The shank of a walking exoskeleton is two parallel 12 mm rods, 35 mm between axes, which slide into bores in a block at each end and are clamped there. Design the piece that their ends butt against, so that both rods go in equally far and the length can be set in 10 mm steps.

It lies in a pocket of the block that is open to the bores: 44.4 mm across the rods, 30.4 along them, with 3.2 mm corner radii. The pocket's floor is the plane of the rod axes and it is 10.5 mm deep. Three M4 threads in the floor, midway between the rods, are 10 mm apart along them; the outer two lie 5.2 mm from the pocket's ends.

If a clamp slips, the piece must carry the frame's 200 N, shared by the rods. Technicians move it with a hex key. We need 80 a year.

One screw and three threads give the three steps, so the stop is a small bar that moves from hole to hole. It is 44 mm long, which reaches 4.5 mm past both rod axes, and 10 mm wide, which fits the pocket in either end position with 0.2 mm to spare.

At 6 mm thick it covers the rod ends from their axes to their edge and stays 4.5 mm below the pocket's mouth. The M4 head has room there.

Each rod pushes with 100 N at 17.5 mm from the screw. That is 1.75 N·m on the section beside the 4.5 mm hole, about 91 mm³ without counting the tail described below, or 19 MPa at most. Strength is no issue; I mill it from 7075-T6 because its edges take knocks from steel rods at every setting.

Corners of 3 mm radius clear those of the pocket. The stop has no top or bottom, so it cannot go in upside down. A plain bar can go in askew, though. In the outer holes the pocket's end keeps it square, but in the middle hole it stands 10.2 mm from both ends and can turn on its screw by up to 34°. Each degree sets the rod ends 0.6 mm apart.

So the bar has a tail on one side, 20 mm wide and 10 mm long. In the middle hole, either way round, the tail ends 0.2 mm from the pocket's end. Technicians push the stop flat against the pocket's end while they tighten the screw, at every setting; the 0.25 mm of play round the screw allows it. If they forget in the middle hole, the stop can turn by 2.7° at most, which sets the rod ends 1.6 mm apart.

In the outer holes the stop fits only with its tail towards the middle of the pocket. In the one farther from the rods' entry, the tail lies between the rods, 1.5 mm clear of each. Its inside corners have 1.5 mm radius, so that they end where the rods begin.

The model, in OpenSCAD:

```openscad
// Rod stop. The rod ends butt on it; one of three holes sets the shank's length.

$fn = 96;

CLEARANCE = 4.5;  // M4, ISO 273 medium
STOP_SIZE = [44, 10, 6];
STOP_CORNER = 3;
TAIL_SIZE = [20, 10];  // it passes between the rods, and squares the stop in the middle hole
TAIL_CORNER = 1.5;
eps = 0.01;

half = TAIL_SIZE[0] / 2;
face = STOP_SIZE[1] / 2;

module centred(width, height, r) {
    offset(r = r)
        square([width - 2 * r, height - 2 * r], center = true);
}

module outline() {
    // rounds only the inner corners, where the tail meets the stop
    offset(r = -TAIL_CORNER)
        offset(delta = TAIL_CORNER)
            union() {
                centred(STOP_SIZE[0], STOP_SIZE[1], STOP_CORNER);
                translate([-half, 0])
                    square([TAIL_SIZE[0], face + TAIL_SIZE[1]]);
            }
}

difference() {
    translate([0, 0, -STOP_SIZE[2]])
        linear_extrude(height = STOP_SIZE[2])
            outline();
    translate([0, 0, -STOP_SIZE[2] - eps])
        cylinder(d = CLEARANCE, h = STOP_SIZE[2] + 2 * eps);
}
```
